Rear fitting of a closed plastic applicator that is pushed by hand over an X-ray source's nose. Distances from the source's shoulder, which is 30 across.
- Nose: 22 across, 60 long. It has a groove from 3.4 to 6.5, 0.8 deep, with 45° flanks.
- Applicator shank: 40 across, starts at 11; M28 x 1.5 thread inside to 26, then a 26.5 bore to 47. The joint is glued.
- The ball at the shank's far end, centred at 160, must stay within 0.1 of the nose's axis.
- It must click home against the shoulder and come off with a pull of about 24 N.
- The applicator has no other opening, so air must get out and in.

Steam sterilised again and again. 60 a year.

Plastic would wear as it slides on the nose, and the ring has to stand steam, so it is 316 stainless, turned and polished. Accuracy comes from a long guide: a sleeve 46 long, with its bore honed to between 22.01 and 22.02. On a nose of 22.00 that lets the ball move 0.02 x 137 / 46 = 0.06 at most, where a bore of 22.03 would let it move 0.09. The glued thread, with 0.03 to 0.38 of play of its own at the usual 6H/6g, could set the shank off by up to 0.19. With the wider bore and the shank left as its thread puts it, the ball could so stand 0.28 out, which misses the 0.1. The shank is therefore glued on with the ball trued to within 0.03 of the axis of a mandrel that fits the bore without play, and is held so until the glue has set. It stays just short of tight against the head, whose face would else set its angle. The ball then stands at most 0.06 + 0.03 = 0.09 out, which leaves 0.01 for all else. A nose only 0.004 under 22.00 would use that up, so the nose must be measured before the bore is honed, and the bore kept 0.01 to 0.02 over it.

The head is 42 across and 11 long. Its wall of 10 mm takes three M4 ball plungers 9 long, set 120° apart at 5.5 from the shoulder. Their balls drop behind the groove's flank and draw the ring home. The pull of 24 N is to be tested.

A groove 3 wide and 0.5 deep runs the whole length of the bore, midway between two plungers, and lets the air pass. Once the ring is home, the source's shoulder covers its mouth.

Behind the head come a relief, the M28 x 1.5 thread to 23, and a plain tail 25.8 across that fits inside the shank's bore. The head's edge beside the shank stands 1 proud of it, and has a chamfer of 0.5, so that it can't cut a glove. The thread's leading end has one of 1.1, down to the tail, so that it starts cleanly in the shank, and its end at the relief has one of 0.5.

CAD program (FreeCAD, mm):

```python
"""Applicator ring."""

import math
import FreeCAD as App
import Part
from FreeCAD import Vector

CATCH = (4, 9, 2.5, 0.8)
LEAD_IN = 0.5
NOSE = (30, 22)
SHANK_D = 40
RING_L = 11
SLEEVE_L = 46
SLEEVE_THREAD = (28, 1.5)
SLEEVE_VENT = (3, 0.5)  # width and depth of the groove along the sleeve's bore, by which the air leaves and enters the applicator
CATCH_Z = 5.5


def polar(r, angle):
    return r * math.cos(math.radians(angle)), r * math.sin(math.radians(angle))


def turned(points):
    """A turned piece from the (radius, z) corners of its half section."""
    corners = [Vector(r, 0, z) for r, z in points]
    face = Part.Face(Part.makePolygon(corners + corners[:1]))
    return face.revolve(Vector(0, 0, 0), Vector(0, 0, 1), 360)


SLEEVE_END = RING_L + 12
HEAD_R = SHANK_D / 2 + 1
RELIEF_R = 25.6 / 2
RELIEF_END = RING_L + 2.65
THREAD_R = SLEEVE_THREAD[0] / 2
SLEEVE_R = 25.8 / 2
# The bore is drawn in the middle of its limits, 22.01 and 22.02.
BORE_R = (NOSE[1] + 0.015) / 2

# The two cones are the chamfers of the head's edge beside the shank and of the thread's leading end.
# The thread's other end is chamfered too.
APPLICATOR_RING = [
    (HEAD_R - LEAD_IN, 0),
    (HEAD_R, LEAD_IN),
    (HEAD_R, RING_L - LEAD_IN),
    (HEAD_R - LEAD_IN, RING_L),
    (RELIEF_R, RING_L),
    (RELIEF_R, RELIEF_END),
    (THREAD_R - LEAD_IN, RELIEF_END),
    (THREAD_R, RELIEF_END + LEAD_IN),
    (THREAD_R, SLEEVE_END - 1.1),
    (SLEEVE_R, SLEEVE_END),
    (SLEEVE_R, SLEEVE_L - LEAD_IN),
    (SLEEVE_R - LEAD_IN, SLEEVE_L),
    (BORE_R + LEAD_IN, SLEEVE_L),
    (BORE_R, SLEEVE_L - LEAD_IN),
    (BORE_R, LEAD_IN),
    (BORE_R + LEAD_IN, 0),
]
SLEEVE_VENT_TO = NOSE[1] / 2 + SLEEVE_VENT[1]

part = turned(APPLICATOR_RING)
# The seam of the bore and its chamfers lies within the vent, beside its middle, and is cut away with it.
part.rotate(Vector(0, 0, 0), Vector(0, 0, 1), 5)

vent = Part.makeBox(SLEEVE_VENT_TO, SLEEVE_VENT[0], SLEEVE_L, Vector(0, -SLEEVE_VENT[0] / 2, 0))
part = part.cut(vent)

for angle in (60, 180, 300):
    at = Vector(*polar(HEAD_R, angle), CATCH_Z)
    inward = Vector(*polar(-1, angle), 0)
    part = part.cut(Part.makeCylinder(CATCH[0] / 2, 11, at, inward))

result = part
Part.show(result)
```
